Needed: back and sides of a control cabinet, 500 a year, dry hall, about 90 kg equipped. Welded roof and floor are 774 mm wide and 248 deep, 914 high overall. The door's seal presses 9 to 19 mm inside the front outline. From the cabinet's lower left corner at the back, seen from the door, with heights from the floor's underside:

- **Back (width, height):** M8 frame points at widths 84 and 664, heights 40.5 and 715.5; at width 28, M32 gland at 138, M20 at 218, M4 earths at 528, 568, 608.
- **Left side (depth, height):** M20 glands at depth 150, heights 216 and 253; at depth 188, six from 68 to 253.
- **Right side (depth, height):** 116 mm fan openings at (128, 148) and (128, 748), M4 screws on 105 mm squares; M20 at (153, 248) and (118, 283); M12 at (138, 663); M4 at (38, 413) and (138, 413).

One sheet can form the back, both sides and the front lips. Four folds then replace four long corner welds, which would pull thin sheet out of true. I use 2 mm DC01, which folds well and welds cleanly to roof and floor.

The lips are 25 mm wide, so the seal's track, ending 19 mm in, lies fully on flat metal. They also stiffen the free front edges, and leave an opening 724 mm wide for fitting the equipment.

The sheet is 910 mm high, because the 2 mm roof and floor lie over its ends. All holes are cut flat by the laser before folding: glands get 0.5 mm over their thread, and the M8 frame points get 10 mm holes, since the welded frame behind won't be exact. The shell is powder coated after welding, with the earth points masked.

The part in FreeCAD (millimetres):

```python
"""Cabinet shell, drawn where it stands beside its table.

The brief's corner is at x = 562, y = 266, z = 152. Width runs along +y, depth along +x and height along +z.
"""

import FreeCAD as App
import Part
from FreeCAD import Vector

X, Y = Vector(1, 0, 0), Vector(0, 1, 0)


def grid(xs, ys, zs):
    """Every point with one of these x, y and z."""
    xs, ys, zs = ([v] if isinstance(v, (int, float)) else v for v in (xs, ys, zs))
    return [Vector(x, y, z) for x in xs for y in ys for z in zs]


def both(size, middle=0):
    return middle - size, middle + size


CLEARANCE = {3: 3.4, 4: 4.5, 5: 5.5, 6: 6.6, 8: 9, 10: 11}  # ISO 273
TABLE_HALF = 559
TABLE_TOP = 930
TOP_THICKNESS = 25
OVERHANG = 12
TUBE = 75
UNDER_TOP = TABLE_TOP - TOP_THICKNESS
LOW_RAIL = 152
LEG_X = TABLE_HALF - OVERHANG - TUBE / 2
PAD_THICKNESS = 15
CABINET_XS, CABINET_YS, CABINET_ZS = (LEG_X + TUBE / 2 + PAD_THICKNESS, 810), (266, 1040), (LOW_RAIL, LOW_RAIL + 914)
SKIN = 2
LIP = 25
CABINET_PADS = grid(CABINET_XS[0], (350, 930), (LOW_RAIL + TUBE / 2 + 3, UNDER_TOP - TUBE / 2))
GLAND_PITCH = 37
GLAND_HOLE = 20.5
SIDE_GLANDS = [Vector(x, CABINET_YS[0], 405 - k * GLAND_PITCH) for x, count in ((712, 2), (750, 6)) for k in range(count)]
ARM_GLAND = Vector(CABINET_XS[0], 294, 290)
BIG_GLAND_HOLE = 32.5
VALVE_GLAND = Vector(CABINET_XS[0], ARM_GLAND.y, 370)
SHELL_EARTHS = dict(zip(("shell", "top stud", "frame stud"), grid(CABINET_XS[0], ARM_GLAND.y, (680, 720, 760))))
GUARD_GLAND, PENDANT_GLAND, CAMERA_GLAND = [Vector(x, CABINET_YS[1], z) for x, z in ((715, 400), (680, 435), (700, 815))]
PENDANT = Vector(650, CABINET_YS[1], 530)
HOLDER_SCREWS = grid(both(50), 0, 35)
VENTS = grid(690, CABINET_YS[1], (300, 900))
FAN_HOLE = 116
FAN_SCREWS = grid(both(52.5), 0, both(52.5))


def rounded_box(xs, ys, zs, radius):
    """A box between these limits, its upright edges rounded."""
    box = Part.makeBox(xs[1] - xs[0], ys[1] - ys[0], zs[1] - zs[0], Vector(xs[0], ys[0], zs[0]))
    upright = [e for e in box.Edges if e.BoundBox.XLength < 0.01 and e.BoundBox.YLength < 0.01]
    return box.makeFillet(radius, upright)


def drilled(shape, at, out, d, depth):
    """The shape with holes at these points of a face that looks along out."""
    return shape.cut([Part.makeCylinder(d / 2, depth + 2, p + out, -out) for p in at])


(back, front), (near, far) = CABINET_XS, CABINET_YS
bottom, top = CABINET_ZS[0] + SKIN, CABINET_ZS[1] - SKIN

# Sheet folded square; the inner radius is one thickness
outside = rounded_box((back, front), (near, far), (bottom, top), 2 * SKIN)
inside = rounded_box((back + SKIN, front - SKIN), (near + SKIN, far - SKIN), (bottom - 1, top + 1), SKIN)
# The open front between the lips
opening = Part.makeBox(SKIN + 2, far - near - 2 * LIP, top - bottom + 2, Vector(front - SKIN - 1, near + LIP, bottom - 1))
shell = outside.cut(inside).cut(opening)

shell = drilled(shell, SIDE_GLANDS, -Y, GLAND_HOLE, SKIN)
shell = drilled(shell, [ARM_GLAND], -X, BIG_GLAND_HOLE, SKIN)
shell = drilled(shell, [VALVE_GLAND], -X, GLAND_HOLE, SKIN)
shell = drilled(shell, [GUARD_GLAND, PENDANT_GLAND], Y, GLAND_HOLE, SKIN)
shell = drilled(shell, [CAMERA_GLAND], Y, 12.5, SKIN)
shell = drilled(shell, [PENDANT + s for s in HOLDER_SCREWS], Y, CLEARANCE[4], SKIN)
shell = drilled(shell, list(SHELL_EARTHS.values()), -X, CLEARANCE[4], SKIN)
shell = drilled(shell, VENTS, Y, FAN_HOLE, SKIN)
shell = drilled(shell, [v + s for v in VENTS for s in FAN_SCREWS], Y, CLEARANCE[4], SKIN)
shell = drilled(shell, CABINET_PADS, -X, 10, SKIN)

result = shell
Part.show(result)
```
